Fixed half of a table lid's hinge, mounted on the back of a wooden rail. Measure from the hinge pin's axis.

- Pin: spring pin, 10 mm diameter, 40 mm long, held by this piece.
- The rail's back face is 10 mm in front of the axis. The rail is 22 mm thick and reaches from 4 mm above the axis to 82.5 mm below.
- The lid's strap turns on the middle of the pin. Its knuckle is 20 mm wide and 9.5 mm in outside radius.
- The lid has a recess over the hinge, 44 mm wide, whose roof is 11.5 mm above the axis.
- Worst load, when someone pushes on the opened lid: 300 N up and 280 N away from the rail, on one hinge.
- Occasional opening, indoors, in view from behind.
- Two per table, 200 a year.

One piece of 5 mm plate is curled round the pin. A 5 mm inside radius fits the 10 mm pin, and with the plate flat on the rail it puts the axis exactly 10 mm out. That radius equals the thickness, so the steel is S235, which bears such a bend. The curl runs through 290°.

The plate is 40 mm wide, like the pin. A 21 mm gap in the middle leaves two knuckles of 9.5 mm and gives the strap 0.5 mm each side. The gap goes 11 mm below the axis, 1.5 mm clear of the strap's knuckle.

The combined load is 410 N. At a mean radius of 7.5 mm it bends the two knuckles with 3.1 N·m, or 39 MPa.

The leaf hangs 44 mm down the rail. Three countersunk 4 mm screws hold it: two at 20 mm, near the pull, and one at 35 mm. The lower corners are rounded to 10 mm.

CAD program (CadQuery, mm):

```python
"""Hinge plate. The rail's back face is z = 0 and +Y is up; the pin's axis runs along X at y = 0, z = 10."""

import cadquery as cq

PLAY = 0.5
HINGE_W = 40
KNUCKLE_W = 20
SHOULDER = 11
PIN_D = 10
CURL = 290
HINGE_T, HINGE_DROP, HINGE_SCREWS = 5, 44, [(-11, 20), (11, 20), (0, 35)]  # the plate behind the back rail
CLEARANCE = {3: 3.4, 4: 4.5, 5: 5.5}


def bend(width, thickness, radius, angle):
    """Sheet that lies on z = 0, toward -y, bends up from the X axis."""
    return (
        cq.Workplane("XZ")
        .moveTo(0, thickness / 2)
        .rect(width, thickness)
        .revolve(angle, (0, thickness + radius, 0), (1, thickness + radius, 0))
    )


result = (
    cq.Workplane("XY")
    .moveTo(0, -HINGE_DROP / 2)
    .rect(HINGE_W, HINGE_DROP)
    .extrude(HINGE_T)
    .edges("|Z and <Y")
    .fillet(HINGE_W / 4)
    .faces(">Z")
    .workplane(origin=(0, 0, HINGE_T))
    .pushPoints([(x, -y) for x, y in HINGE_SCREWS])
    .cskHole(CLEARANCE[4], 2 * 4, 90)
    .union(bend(HINGE_W, HINGE_T, PIN_D / 2, CURL))
    .cut(cq.Workplane("XY").box(KNUCKLE_W + 2 * PLAY, 2 * SHOULDER, HINGE_W))
)
```
